On top of an electroblotting unit's acrylic lid, one electrical terminal has no lead leaving it. This part covers that terminal and clamps the bush that holds it. Heights are from the lid's upper face.

- Bush: external thread M12 x 0.75, standing 24.5 mm out of the lid. Pulling it up against the lid clamps it.
- Terminal: a stud ending at 41 mm, with a nut and a 9 mm washer. It may rise no more than about 0.5 mm when the pin below pushes it with 0.6 N.
- A metal strip runs up beside the terminal to 38 mm. Its outer corners are 5.3 mm from the axis, and it must not be caught when the part is fitted.
- The terminal carries up to 50 V DC. Neither fingers nor splashes of buffer, pH 3 to 10, may reach it, and the part must not come off by hand.
- Room: 21 mm from the axis to the neighbouring fittings, 63 mm upward.
- Quantity: 300 a year.

The terminal needs an insulating cap that also works as a nut. I turn it from PVC rod in one piece, closed at the top, so there is no opening for a finger or a splash. PVC can be cemented to the acrylic lid: a spot at the foot locks the thread, and only a tool then removes the cap.

The M12 x 0.75 thread is 26 mm deep, 1.5 mm more than the bush stands out, so the cap meets the lid and clamps before the thread runs out. An outside diameter of 18 mm leaves 3 mm of wall around the thread and 12 mm of finger room to the neighbouring fittings.

Above the thread the bore is a smooth 11.3 mm. It turns past the strip's corners with about 0.3 mm to spare and clears the washer. It ends at 41.5 mm, which lets the stud rise 0.5 mm before the roof stops it.

The cap is 47.5 mm tall, with a 6 mm roof and a 3 mm radius round the top.

The part in build123d (millimetres):

```python
"""Closed tower."""

from build123d import *

CATHODE_T = 2
TAPE_T = 1
GAP = 1.5  # between the electrodes when the lid lies on the spacers
WALL = 2.5
BASE_H = 50
BASE_Z = 2
DECK_Z = BASE_Z + BASE_H
RIM_H = 2
FACE_Z = DECK_Z + RIM_H
LINER_T = CATHODE_T + TAPE_T
LINER_Z = FACE_Z + GAP
LID_TOP_Z = LINER_Z + LINER_T + WALL
BUSH_D = 12
BUSH_LIP_Z = 23
CUP_H = 17.5
CONTACT_H = 6
TOWER_D = 18
TOWER_H = 47.5
TOWER_EDGE = 3
TOWER_BORE = 11.3
TOWER_TAP_L = 26
END_PLAY = 0.5
NOSE_Z = LINER_Z + BUSH_LIP_Z
CONTACT_Z = NOSE_Z + CUP_H
CLOSED_TOWER_DEPTH = CONTACT_Z + CONTACT_H + END_PLAY - LID_TOP_Z
UP = (Align.CENTER, Align.CENTER, Align.MIN)


def rim(part, z, d):
    """The round edge of diameter d at height z."""
    return [e for e in part.edges().filter_by(GeomType.CIRCLE)
            if abs(e.arc_center.Z - z) < 0.01 and abs(2 * e.radius - d) < 0.01]


depth = CLOSED_TOWER_DEPTH

with BuildPart() as tower:
    Cylinder(TOWER_D / 2, TOWER_H, align=UP)
    fillet(rim(tower, TOWER_H, TOWER_D), TOWER_EDGE)
    Cylinder(TOWER_BORE / 2, depth, align=UP, mode=Mode.SUBTRACT)
    Cylinder(BUSH_D / 2, TOWER_TAP_L, align=UP, mode=Mode.SUBTRACT)

result = tower.part
```
